The leads to a moving motor must be held fast at both ends of their free loop, so that only the loop flexes. Each clamp has a lower block with half-round grooves and an upper half, which is your part. Two per robot, 800 a year.

Measure along the clamp from the thickest lead. The leads are 10 mm at 0, 6 mm at 12 and 4 mm at 21, with their centres in the plane where the halves meet. Two M5 screws pass through both halves at −12 and 30. The block reaches from −19 to 37 and is 12 mm wide along the leads. Above the meeting plane there are 35 mm free, screw heads included. The pull is a few tens of newtons, repeated at each lift. The rubber jackets must not be cut.

The cap must grip rubber without biting it. Acetal is smooth, tough and needs no coating. Laser cutting from plate gives the outline and all three grooves in one cut; after it, only the screw holes are drilled and the edges at the grooves' ends rounded.

Each groove is 0.4 mm smaller across than its lead: 9.6, 5.6 and 3.6 mm. When the halves close, each jacket is squeezed by up to 0.4 mm. About 4.4 mm of material stays between grooves, and as much between grooves and screw holes; at the meeting plane the rounded edges leave 3.3 and 3.9 mm of it flat.

The squeezed jackets flex on the grooves' edges at each lift, and could be cut on square ones. Both ends of each groove are therefore rounded to 0.5 mm, in one run with the cap's lower edges between them. Along the meeting plane the grooves are rounded to 0.6 mm, which the laser cuts with the outline; the ends' rounding can then follow without a sharp corner. The lower block's grooves still have square edges, which can cut the jackets from below. They need the same radii before the clamp is used, which are asked of its designer.

The cap is 10 mm high, which leaves 5.2 mm over the deepest groove to carry the clamping force between the screws. Its outline, 56 × 12 mm, follows the block. The holes are 5.5 mm, for free-running M5 screws. With a 5 mm head the stack rises 15 mm above the meeting plane, well inside the room.

The model, in FreeCAD:

```python
"""Clamp cap."""

import math

import FreeCAD as App
import Part
from FreeCAD import Vector

PLATE_Z = (272, 284)
GEAR_GUARD_T = 2
GEAR_GUARD_Z = 199
LOOP_LEADS = {"motor": (10, 0), "encoder": (6, 12), "input 1": (4, 21)}  # by the driver's socket: diameter, and distance inside the outermost lead
CLAMP_X, CLAMP_T, CLAMP_CAP, CLAMP_SCREW_X, CLAMP_GRIP = (-19, 37), 12, 10, (-12, 30), 0.4  # the grooves are so much smaller than their leads
CLAMP_END_R, CLAMP_MOUTH_R = 0.5, 0.6  # on the grooves' edges, at their ends and along the meeting plane; the second stays the larger, so that the first can follow it
GEAR_GUARD_TOP = GEAR_GUARD_Z + GEAR_GUARD_T
CLAMP_H = (PLATE_Z[0] - GEAR_GUARD_TOP) / 2  # with the lift down the leads lie level
CLEAR = {3: 3.4, 4: 4.5, 5: 5.5, 6: 6.6, 8: 9, 10: 11}


def mouth(axis, r, side):
    """The rounding of a groove's mouth: its points on the meeting plane, halfway and on the groove."""
    dx = math.sqrt((r + CLAMP_MOUTH_R) ** 2 - CLAMP_MOUTH_R ** 2)
    centre = axis + Vector(side * dx, 0, CLAMP_MOUTH_R)
    to_flat = Vector(0, 0, -1)
    to_groove = (axis - centre).normalize()
    to_middle = (to_flat + to_groove).normalize()
    return [centre + v * CLAMP_MOUTH_R for v in (to_flat, to_middle, to_groove)]


def make_clamp_cap():
    """The upper half of a lead clamp; the leads run along y, the outermost at x = 0."""
    y = -CLAMP_T / 2
    z0, z1 = CLAMP_H, CLAMP_H + CLAMP_CAP
    first = Vector(CLAMP_X[0], y, z0)
    start = first
    curves = []
    for d, x in LOOP_LEADS.values():
        r = (d - CLAMP_GRIP) / 2
        axis = Vector(x, y, z0)
        flat_a, middle_a, groove_a = mouth(axis, r, -1)
        flat_b, middle_b, groove_b = mouth(axis, r, 1)
        curves += [
            Part.LineSegment(start, flat_a),
            Part.Arc(flat_a, middle_a, groove_a),
            Part.Arc(groove_a, axis + Vector(0, 0, r), groove_b),
            Part.Arc(groove_b, middle_b, flat_b),
        ]
        start = flat_b
    outline = [start, Vector(CLAMP_X[1], y, z0), Vector(CLAMP_X[1], y, z1), Vector(CLAMP_X[0], y, z1), first]
    curves += [Part.LineSegment(a, b) for a, b in zip(outline, outline[1:])]

    profile = Part.Face(Part.Wire([c.toShape() for c in curves]))
    half = profile.extrude(Vector(0, CLAMP_T, 0))
    ends = [e for e in half.Edges if isinstance(e.Curve, Part.Circle)]
    half = half.makeFillet(CLAMP_END_R, ends)  # runs on along the straight edges between the grooves

    for x in CLAMP_SCREW_X:
        half = half.cut(Part.makeCylinder(CLEAR[5] / 2, z1 - z0, Vector(x, 0, z0)))
    return half


result = make_clamp_cap()
Part.show(result)
```
